The two rear legs of a drone's landing frame are bent tubes that meet end to end in the middle of a level cross bar. They must be joined there into one beam.

- Tubes: 30 mm outside, 1.5 mm wall, on one axis, their ends 1 mm apart.
- The tubes are hardened steel and may not be drilled or welded.
- Other fittings on the bar begin 98 mm either side of the joint.
- In a hard landing the legs bend with up to 600 N m. Take this at the joint too.
- The legs are pushed in from left and right during assembly.
- Outdoor use, wet grass and dust. 60 a year.

As the tubes can be neither drilled nor welded, I bond them into an outer sleeve. A plug inside would have only 27 mm of diameter to work with.

The sleeve is turned from 7075 bar: 36 mm outside, 30.3 mm bore, 150 mm long. The bore leaves a 0.15 mm glue line. At the gap between the tubes the sleeve carries the bending alone. Its section modulus is 2,280 mm³, so 600 N m make 263 MPa, about half of what 7075-T6 yields at.

Each tube enters by 74.5 mm. Its bending passes over as two opposed side forces about 50 mm apart, so 12 kN each. A much shorter sleeve would raise them in proportion. At 75 mm from the middle the ends still clear the next fittings by 23 mm.

It is bored from both ends, with 0.5 mm chamfers to lead the tubes in. Anodising protects it outdoors.

The model, in FreeCAD:

```python
"""Coupler."""

import FreeCAD as App
import Part
from FreeCAD import Vector

GLUE = 0.3  # on the diameter of a bonded tube, which is used as drawn
LEAD = 0.5  # lead-in chamfer


def sleeve(od, bore, z0, z1, lead=LEAD):
    """A plain turned ring."""
    outside = Part.makeCylinder(od / 2, z1 - z0, Vector(0, 0, z0))
    inside = Part.makeCylinder(bore / 2, z1 - z0 + 2, Vector(0, 0, z0 - 1))
    ring = outside.cut(inside)
    rims = [e for e in ring.Edges if isinstance(e.Curve, Part.Circle)]
    return ring.makeChamfer(lead, rims)


TUBE = 30
TEE_W = 36

result = sleeve(TEE_W, TUBE + GLUE, -75, 75)
Part.show(result)
```
